A removable sheet guard behind a furnace's stainless pressure vessel keeps hands off live 220 V heater terminals; this part closes the guard at the bottom and leads the cables in. Measured from the vessel's axis, with y to the rear, the shell is 370 mm across, the guard is 238 mm wide inside with its rear inner face at y 304, and an M4 screw enters from each side at y 252, 16 mm below the part's top face. Two M20 cable glands sit at x 75 and x -40, y 270, and two 6 mm rods to which the cables are tied end at the same x and y 294. Welded earth studs on the part bond the heater cable and the machine's frame to the vessel, and it must stand hand pulls on the cables in room air beside the warm shell. We need 12 a year.

The part has to stay on the vessel when the guard comes off, and it lies in the earth path, so I weld it to the shell. That suggests the shell's own metal: 3 mm 304 sheet, laser-cut, bent and tapped.

The front edge is cut to a radius of 185 mm and meets the shell along 2 x 185 x 0.643 = 238 mm of arc. At the rear, two ears are folded 24 mm down, 238 mm apart outside, so they lie flat against the guard's sides. Each is tapped M4, and 3 mm of sheet holds four turns.

The ears end at y 232. From there forward the plate is only 222 mm wide. Its edges then lie 8 mm inside the ears' outer faces, clear of the bend's 7 mm outer radius, so the bend runs out freely.

The glands pass through 20.5 mm holes. The rods stand in 6 mm holes, where they are welded.

The part in build123d (millimetres):

```python
"""Guard floor. Welded to the shell; its top is z = 0, and the guard is screwed to its ears."""

from build123d import *

RIGHT = (1, 0, 0)
BACK = (0, 1, 0)
UP = (0, 0, 1)
DOWN = (0, 0, -1)
CUT = Mode.SUBTRACT
BRAKE_R = 4  # inside bends of 3 mm sheet
GLAND_HOLE = 20.5
LACING_D = 6
VESSEL_OD = 370
GUARD_W, GUARD_Y, GUARD_T, GUARD_END_T, GUARD_EAR = 240, 305, 1, 3, 24
GUARD_SCREW_Y = 252
GUARD_SCREW_DROP = 16
GUARD_GLANDS = [(75, 270), (-40, 270)]
GUARD_ROD_Y = 294
FLAT_INSET = 8
MERCURY_AT = (-35, 250)
MERCURY_SCREWS = [(-52, 0), (52, 0)]


def at(origin, z=UP, x=None):
    return Location(Plane(origin=origin, z_dir=z, x_dir=x or (BACK if abs(Vector(z).X) > 0.999 else RIGHT if abs(Vector(z).X) < 1e-9 else UP)))


def block(x0, x1, y0, y1, z0, z1, mode=Mode.ADD):
    with Locations(((x0 + x1) / 2, (y0 + y1) / 2, (z0 + z1) / 2)):
        Box(abs(x1 - x0), abs(y1 - y0), abs(z1 - z0), mode=mode)


def pegs(d, starts, way, length, mode=Mode.ADD):
    with Locations(*[at(p, way) for p in starts]):
        Cylinder(d / 2, length, align=(Align.CENTER, Align.CENTER, Align.MIN), mode=mode)


def drill(d, starts, way, depth):
    pegs(d, starts, way, depth, CUT)


def disc(d, z0, z1, mode=Mode.ADD):
    pegs(d, [(0, 0, z0)], UP, z1 - z0, mode)


def outline(points, plane=Plane.XY):
    """A closed sketch through (u, v), or (u, v, radius) for a round corner."""
    with BuildSketch(plane) as sketch:
        Polygon(*[p[:2] for p in points], align=None)
        for u, v, r in [p for p in points if len(p) == 3 and p[2]]:
            fillet(sketch.vertices().sort_by_distance((u, v, 0))[0], r)
    return sketch.sketch


def slab(points, start, end, plane=Plane.XY, mode=Mode.ADD):
    extrude(outline(points, plane.offset(start)), amount=end - start, dir=plane.z_dir, mode=mode)


def fold(line, t, start, end, plane=Plane.XY, r=None):
    """Sheet of thickness t on the left of a line, bent with the inside radius r."""
    r = r or t
    points = [Vector(*p) for p in line]
    ways = [(b - a).normalized() for a, b in zip(points, points[1:])]
    near, far = [], []
    for p, a, b in zip(points, [ways[0], *ways], [*ways, ways[-1]]):
        side = a.cross(b).Z
        q = p + Vector(-a.Y - b.Y, a.X + b.X) * (t / (1 + a.dot(b)))
        radii = (0, 0) if abs(side) < 1e-6 else (r + t, r) if side > 0 else (r, r + t)
        near.append((p.X, p.Y, radii[0]))
        far.append((q.X, q.Y, radii[1]))
    slab(near + far[::-1], start, end, plane)


floor = True

half, back = GUARD_W / 2 - GUARD_T, GUARD_Y - 2 * GUARD_T
with BuildPart() as end:
    fold([(half, -GUARD_EAR), (half, 0), (-half, 0), (-half, -GUARD_EAR)], GUARD_END_T, -back, 20 - GUARD_SCREW_Y, Plane.XZ, BRAKE_R)
    block(FLAT_INSET - half, half - FLAT_INSET, 0, back, -GUARD_END_T, 0)
    disc(VESSEL_OD, -GUARD_END_T, 0, CUT)
    drill(LACING_D, [(x, GUARD_ROD_Y) for x, _ in GUARD_GLANDS], DOWN, GUARD_END_T)
    drill(4, [(-half, GUARD_SCREW_Y, -GUARD_SCREW_DROP)], RIGHT, GUARD_W)
    if floor:
        drill(GLAND_HOLE, GUARD_GLANDS, DOWN, GUARD_END_T)
    else:
        drill(5, [Vector(MERCURY_AT) + Vector(p) for p in MERCURY_SCREWS], DOWN, GUARD_END_T)

result = end.part
```
